On a small drone, a band joins the body's upper shell to a removable top that carries the compass. The band bears little more than the top's weight. Build rate: 20 a year.

Heights are from the shell's upper edge, angles from the body's x axis:

- The shell is 199.2 mm across at its edge, has a 2 mm wall and widens upward by 1 in 16 in radius. M3 screws pass through it radially, 4.5 mm below the edge, at 30, 150 and 270 degrees.
- The top rests at 23 mm, with a spigot reaching 9 mm down inside the band, 0.2 mm clear of its wall. Its bayonet grooves, 1.6 mm deep, are centred at 18.5 mm and seat at 40, 180 and 290 degrees.
- An M3 thumb screw enters the top at 150 degrees, 18.5 mm up.
- Two 6.5 mm battery leads cross side by side at 90 degrees, 9.5 mm up, and must lift out with the pack.
- A switch lead's plug, 7 × 4.8 mm with its play, passes at 210 degrees, 11.5 mm up.

The band is a thin ring 203 mm across with features on both faces. At 20 a year I print it in PETG, upside down, so that the spigot and its bosses grow upward from the ring.

The spigot is 9 mm long and 1.6 mm thick and enters the shell with 0.1 mm of play. Three bosses behind it hold threaded metal inserts, since a 1.6 mm wall can't hold a thread. Gussets carry the bosses into the wall. Their tips are sunk 0.9 mm into it, since tips that stop 2 mm short would start printing in mid-air, upside down. Their slope is within 45 degrees of upright, so they need no support.

Three bayonet pegs stand in from the wall, 1.6 mm high. They are cones with 45-degree flanks, so they print without support. Their spacing of 140, 110 and 110 degrees lets the top seat one way only, which keeps the compass's heading.

The battery leads get a notch open at the top, 13.8 mm wide, so they lift straight out. The switch lead has a closed slot. The thumb screw's hole has a shallow pocket for its collar.

The model, in CadQuery:

```python
"""Rim band, the way up it sits on the body. The shell's upper edge is at z = 50."""

import math

import cadquery as cq

WALL = 2
FIT = 0.2  # play between printed pieces
M3_CLEAR = 3.4
INSERT_D = 4
INSERT_HOLE_L = 6
HEAD_POCKET = 6.2
BODY_BOTTOM = -72
BAND_SEAM = 50
BAND_TOP = 73
BODY_R, BODY_TAPER = 92, 1 / 16
BAND_PROUD, BAND_GROOVES = 0.6, (58, 65)
SPIGOT_WALL, SPIGOT_L = 1.6, 9
SHELL_ANGLES = (30, 150, 270)  # screws through the shell
BAND_SCREW_Z, RING_SCREW_Z = BAND_SEAM - SPIGOT_L / 2, BAND_TOP - SPIGOT_L / 2
BAYONET_ANGLES = (40, 180, 290)
BAYONET_PEG = (6, 1.6)
THUMB_SCREW_ANGLE = 150
PLUG_SLOT = (7, 4.8)  # passes a four-pole 1.25 mm plug
ARMING_ANGLE = 210
ARMING_LEAD_Z = 61.5
MAIN_SOCKET_AT = (90, 78, 2.5)
PACK_LEAD_D = 6.5
PACK_LEAD_Z = 59.5


def wall_r(z):
    """The body's outside radius at height z."""
    return BODY_R + (z - BODY_BOTTOM) * BODY_TAPER


def radial(angle, r, z):
    """A workplane on the body's wall: z points outward, y upward."""
    c, s = math.cos(math.radians(angle)), math.sin(math.radians(angle))
    return cq.Workplane(cq.Plane(origin=(r * c, r * s, z), xDir=(-s, c, 0), normal=(c, s, 0)))


def section(points):
    """A closed outline in the XZ plane, to revolve or extrude."""
    return cq.Workplane("XZ").polyline(points).close()


def rim_boss(z, rise):
    """A boss behind a spigot for one radial insert, with a gusset whose tip is sunk into the wall."""
    outer, low = wall_r(z) - WALL - SPIGOT_WALL, z - SPIGOT_L / 2
    inner = wall_r(z) - WALL - INSERT_HOLE_L - 1.5
    points = [(inner, low), (outer, low), (outer + 3.4, z + rise), (inner, z + SPIGOT_L / 2)]
    return section(points).extrude(SPIGOT_L / 2, both=True)


def bayonet_peg(angle):
    """A cone that stands in from the band's wall."""
    root, height = BAYONET_PEG[0] / 2, BAYONET_PEG[1]
    place = radial(angle, wall_r(RING_SCREW_Z) - WALL + 0.4, RING_SCREW_Z).plane
    return cq.Workplane(obj=cq.Solid.makeCone(root + 0.4, root - height, height + 0.4, place.origin, place.zDir * -1))


def rounded_rect(width, height, radius):
    """A rectangle with rounded corners."""
    return cq.Sketch().rect(width, height).vertices().fillet(radius)


low, out = BAND_SEAM - SPIGOT_L, lambda z: wall_r(z) + BAND_PROUD
spigot = lambda z: wall_r(z) - WALL - FIT / 2
grooves = [point for z in BAND_GROOVES for point in ((out(z), z - 0.7), (out(z) - 0.6, z), (out(z), z + 0.7))]
band = section([
    (spigot(low) - SPIGOT_WALL, low), (spigot(low) - 0.4, low), (spigot(low), low + 0.6), (spigot(BAND_SEAM), BAND_SEAM),
    (out(BAND_SEAM) - 0.5, BAND_SEAM), (out(BAND_SEAM), BAND_SEAM + 0.5), *grooves,
    (out(BAND_TOP), BAND_TOP - 0.6), (out(BAND_TOP) - 0.5, BAND_TOP),
    (wall_r(BAND_TOP) - WALL, BAND_TOP), (wall_r(BAND_SEAM + 4) - WALL, BAND_SEAM + 4),
    (spigot(BAND_SEAM) - SPIGOT_WALL, BAND_SEAM + 1.5),
]).revolve(360, (0, 0, 0), (0, 1, 0))

boss = rim_boss(BAND_SCREW_Z, 14)  # prints upside down from the wall, within 45 degrees
for a in SHELL_ANGLES:
    band = band.union(boss.rotate((0, 0, 0), (0, 0, 1), a))
for a in SHELL_ANGLES:
    band = band.cut(radial(a, wall_r(BAND_SCREW_Z) - WALL, BAND_SCREW_Z).circle(INSERT_D / 2).extrude(INSERT_HOLE_L, both=True))
for a in BAYONET_ANGLES:
    band = band.union(bayonet_peg(a))

thumb_screw = radial(THUMB_SCREW_ANGLE, wall_r(RING_SCREW_Z) - 0.3, RING_SCREW_Z)
band = band.cut(thumb_screw.circle(M3_CLEAR / 2).extrude(4, both=True))
band = band.cut(thumb_screw.circle(HEAD_POCKET / 2).extrude(3))

band = band.cut(
    radial(ARMING_ANGLE, wall_r(ARMING_LEAD_Z), ARMING_LEAD_Z)
    .placeSketch(rounded_rect(*PLUG_SLOT, 1))
    .extrude(5, both=True)
)
# the pack's leads drop into a notch, side by side
band = band.cut(
    radial(MAIN_SOCKET_AT[0], wall_r(BAND_TOP), BAND_TOP)
    .placeSketch(rounded_rect(2 * PACK_LEAD_D + 4 * FIT, 2 * (BAND_TOP - PACK_LEAD_Z) + PACK_LEAD_D + 3 * FIT, PACK_LEAD_D / 2))
    .extrude(5, both=True)
)

result = band
```
